Design the cantilever arm of a waterjet cutter. Datum: saddle middle (x, outward), arm's middle (y) and underside (z).

- Saddle: M16 bolts from below, x = ±90 and ±270, y = ±70; 10 mm dowels at x = ±180, y = 70. Support ends at x = 318.
- Two size 25 rails, 144 apart, seats at z = 161; 21 M6 screws at 60 pitch, centred on x = 1,020.
- Screw axis z = 171. Its supports are 88 wide and seat at z = 126: M8 at x = 304, 341, 1,659 and 6 mm dowels at x = 322, all y = ±36.
- Limit switches under the screw: M3 at x = 474, 519, 1,548, y = ±4.5.
- Rear face: cable tray, five M5 at 330 pitch about x = 1,060, z = 106; sensor box, M4 at x = −162 and −78, z = 130.
- End plate at x = 1,790: M6 at y = ±74, z = 12 and 150.

A 44 kg carriage travels out to x = 1,520. Sag there: below 0.2 mm. Spray. 60 a year.

Sag decides the section, and the screw needs a channel between the rails. An extrusion in 6063-T6 gives both along the whole 2,120 mm, and 60 a year use about 127 m of it.

The profile is 200 x 166 mm with 12 mm walls, 13 mm at the bottom, and one closed cell, which resists twist. The second moment is about 37 × 10⁶ mm⁴, so 432 N at 1,200 mm overhang gives 0.1 mm. Beyond the support the profile itself weighs 44 kg, and rails, screw, tray and bellows about 24 kg more. Spread over 1,472 mm, they add 0.08 mm there: 0.18 mm in all, just below the limit.

Lands 24 mm thick carry the threads of bolts and rails. The M16 threads run right through the lower ones. The upper ones keep 20 mm under the milled rail seats, and the M6 threads go 14 mm deep there. The channel is 96 mm wide over a 16 mm floor.

An extrusion is not straight enough for rails. Rail seats, their outer shoulders and the screw's seat are therefore milled in one set-up, which keeps them parallel.

The underside bolts to the saddle, and can't stay as extruded there either: 0.1 mm out of true over the 636 mm seat tilts the rails by 0.2 mm at full reach. The profile therefore has 1 mm more on its underside, milled off to z = 0 from x = −330 to 330 before the rail seats are cut. They take their level from this face. Further out the extra millimetre stays on.

The model, in CadQuery:

```python
"""Beam."""

import cadquery as cq

PITCH = {3: 0.5, 6: 1}
CORE = {3: 2.5, 6: 5}
LEAD_IN = 0.5
X_RANGE = (-330, 670)
TRIP, OVERRUN = 2, 4  # from the end of a travel to its limit switch, and to its buffer
RAIL_W, RAIL_PITCH, RAIL_COUNT, RAIL_M, RAIL_TOP, RAILS_APART = 23, 60, 21, 6, 40, 144
BEARING_W, LOCK_L, COUPLING_L, SUPPORT_T = 14, 12, 50, 20
DRIVE_HEIGHT, FOOT_M, FOOT_X, DOWEL, BUFFER_L = 45, 8, 36, 6, 20
HOUSING_TOP, HOUSING_L = 30, 70
DRIVE_BOSS = 2 * BEARING_W + 6
DRIVE_PLATE = 2 * BEARING_W + LOCK_L + 2 + COUPLING_L + 4
CAP_SPIGOT = 4
SENSOR_BOX_HOLE = 42
BEAM_BOX_AT = (-120, 1285)
SWITCH_HOLES = (4.5, 9)
HOME_STEP = 45
BEAM_Z, BEAM_W, BEAM_H, BEAM_XS = 1155, 200, 165, (-330, 1790)
BEAM_WALL, BEAM_LAND, BEAM_LAND_W, CHANNEL_W, CHANNEL_FLOOR, BEAM_STEP = 12, 24, 48, 96, 16, 4
CHANNEL_SEAT = (92, 1.5)  # the screw drive's seat, milled with those of the rails: width and depth
SADDLE_SEAT = (330, 1)  # the seat on the saddle, milled to z = 0 before those of the rails: its outer end and depth
BEAM_LINES, BEAM_LINE = (22, 150), (3, 1)  # heights, width and depth of the lines along its faces
BEAM_BOLT_XS, BEAM_BOLT_Y, BEAM_PIN_X = (-270, -90, 90, 270), 70, 180
X_RAIL_Z = BEAM_Z + BEAM_H - BEAM_STEP
CARRIAGE_Z = X_RAIL_Z + RAIL_TOP
X_SCREW_Z = CARRIAGE_Z - HOUSING_TOP
CHANNEL_Z = X_SCREW_Z - DRIVE_HEIGHT
TIP_SCREWS = (74, (12, 150))
TRAY_XS = (340, 1780)
TRAY_BACK = 90
TRAY_SCREW_PITCH = 330
TRAY_SCREWS = 5
CHAIN_R = 100
CHAIN_PLATE_T = 10
CARRIAGE_X, CARRIAGE_W, CARRIAGE_T = 850, 210, 25
CARRIAGE_TOP = CARRIAGE_Z + CARRIAGE_T
X_RAIL_X = CARRIAGE_X + sum(X_RANGE) / 2
TRAY_Z = CARRIAGE_TOP + CHAIN_PLATE_T - 2 * CHAIN_R


def both(value):
    return (-value, value)


def row(pitch, count, middle=0):
    return [middle + pitch * (k - (count - 1) / 2) for k in range(count)]


def grid(us, vs):
    """Points at every combination."""
    return [(u, v) for u in us for v in vs]


def block(xs, ys, zs):
    return (
        cq.Workplane("XY")
        .box(xs[1] - xs[0], ys[1] - ys[0], zs[1] - zs[0], centered=False)
        .translate((xs[0], ys[0], zs[0]))
    )


def tap(body, points, m, depth):
    """A blind thread, drilled three pitches deeper."""
    return (
        body.pushPoints(points).hole(m, depth)
        .pushPoints(points).hole(CORE[m], depth + 3 * PITCH[m])
    )


def ream(body, points, d, depth):
    """An H7 hole with its lead-in."""
    return body.pushPoints(points).cskHole(d, d + 2 * LEAD_IN, 90, depth)


X_SUPPORT = CARRIAGE_X + CARRIAGE_W / 2 + X_RANGE[1] + OVERRUN + BUFFER_L
X_SHOULDER = CARRIAGE_X - CARRIAGE_W / 2 + X_RANGE[0] - OVERRUN - BUFFER_L - CAP_SPIGOT
X_TRIP = HOUSING_L / 2 + TRIP  # the switches see the nut's housing
X_SWITCHES = [CARRIAGE_X + x for x in (X_RANGE[0] - X_TRIP, X_RANGE[0] - X_TRIP + HOME_STEP, X_RANGE[1] + X_TRIP)]

length = BEAM_XS[1] - BEAM_XS[0]
seat, shoulder = BEAM_H - BEAM_STEP, (RAILS_APART + RAIL_W) / 2
half, floor = BEAM_W / 2 - BEAM_WALL, CHANNEL_Z - BEAM_Z

# One cell, with a channel for the screw and thick lands for rails and bolts.
cell = [
    (BEAM_W / 2 - BEAM_LAND_W, BEAM_WALL),
    (BEAM_W / 2 - BEAM_LAND_W, BEAM_LAND),
    (half, BEAM_LAND),
    (half, BEAM_H - BEAM_LAND),
    (CHANNEL_W / 2 + BEAM_WALL, BEAM_H - BEAM_LAND),
    (CHANNEL_W / 2 + BEAM_WALL, floor - CHANNEL_FLOOR),
]
skin = [
    (BEAM_W / 2, -SADDLE_SEAT[1]),
    (BEAM_W / 2, BEAM_H),
    (CHANNEL_W / 2, BEAM_H),
    (CHANNEL_W / 2, floor + CHANNEL_SEAT[1]),
]
beam = (
    cq.Workplane("YZ", origin=(BEAM_XS[0], 0, 0))
    .polyline(skin + [(-y, z) for y, z in skin[::-1]]).close()
    .polyline(cell + [(-y, z) for y, z in cell[::-1]]).close()
    .extrude(length)
    .edges("|X").fillet(2)
)
lines = (
    cq.Workplane("YZ", origin=(BEAM_XS[0], 0, 0))
    .pushPoints(grid(both(BEAM_W / 2), BEAM_LINES))
    .rect(2 * BEAM_LINE[1], BEAM_LINE[0])
    .extrude(length)
    .edges("|X").fillet(0.8)
)
beam = (
    beam.cut(lines)
    .cut(block((BEAM_XS[0], SADDLE_SEAT[0]), both(BEAM_W), (-SADDLE_SEAT[1], 0)))
    .cut(block(BEAM_XS, both(shoulder), (seat, BEAM_H)))
    .cut(block(BEAM_XS, both(CHANNEL_SEAT[0] / 2), (floor, seat)))
)

# rails
beam = beam.copyWorkplane(cq.Workplane("XY", origin=(0, 0, seat)))
beam = tap(beam, grid(row(RAIL_PITCH, RAIL_COUNT, X_RAIL_X), both(RAILS_APART / 2)), RAIL_M, 14)

# The holes that the screw drive and its switches need
foot_xs = (
    X_SHOULDER - DRIVE_BOSS - 1.5 * FOOT_M,
    X_SHOULDER - DRIVE_PLATE + 1.5 * FOOT_M + 1,
    X_SUPPORT + SUPPORT_T / 2,
)
dowel_x = X_SHOULDER - (DRIVE_BOSS + DRIVE_PLATE) / 2
beam = beam.copyWorkplane(cq.Workplane("XY", origin=(0, 0, floor)))
beam = beam.pushPoints(grid(foot_xs, both(FOOT_X))).hole(FOOT_M, CHANNEL_FLOOR)
beam = ream(beam, grid([dowel_x], both(FOOT_X)), DOWEL, CHANNEL_FLOOR)
beam = tap(beam, grid([x - SWITCH_HOLES[1] for x in X_SWITCHES], both(SWITCH_HOLES[0])), 3, 7.5)

# bolts and pins of the saddle, from below
beam = beam.copyWorkplane(cq.Workplane(cq.Plane((0, 0, 0), (-1, 0, 0), (0, 0, -1))))
beam = beam.pushPoints(grid(BEAM_BOLT_XS, both(BEAM_BOLT_Y))).hole(16, BEAM_LAND)
beam = ream(beam, grid(both(BEAM_PIN_X), [BEAM_BOLT_Y]), 10, BEAM_LAND)

# tray and sensor box, on the back
tray_screws = grid([TRAY_Z + TRAY_BACK - 20 - BEAM_Z], row(TRAY_SCREW_PITCH, TRAY_SCREWS, sum(TRAY_XS) / 2))
box_screws = grid([BEAM_BOX_AT[1] - BEAM_Z], row(2 * SENSOR_BOX_HOLE, 2, BEAM_BOX_AT[0]))
beam = beam.copyWorkplane(cq.Workplane("ZX", origin=(0, BEAM_W / 2, 0)))
beam = beam.pushPoints(tray_screws).hole(5, BEAM_WALL)
beam = beam.pushPoints(box_screws).hole(4, BEAM_WALL)

# tip
beam = beam.copyWorkplane(cq.Workplane("YZ", origin=(BEAM_XS[1], 0, 0)))
beam = tap(beam, grid(both(TIP_SCREWS[0]), TIP_SCREWS[1]), 6, 15)

result = beam
```
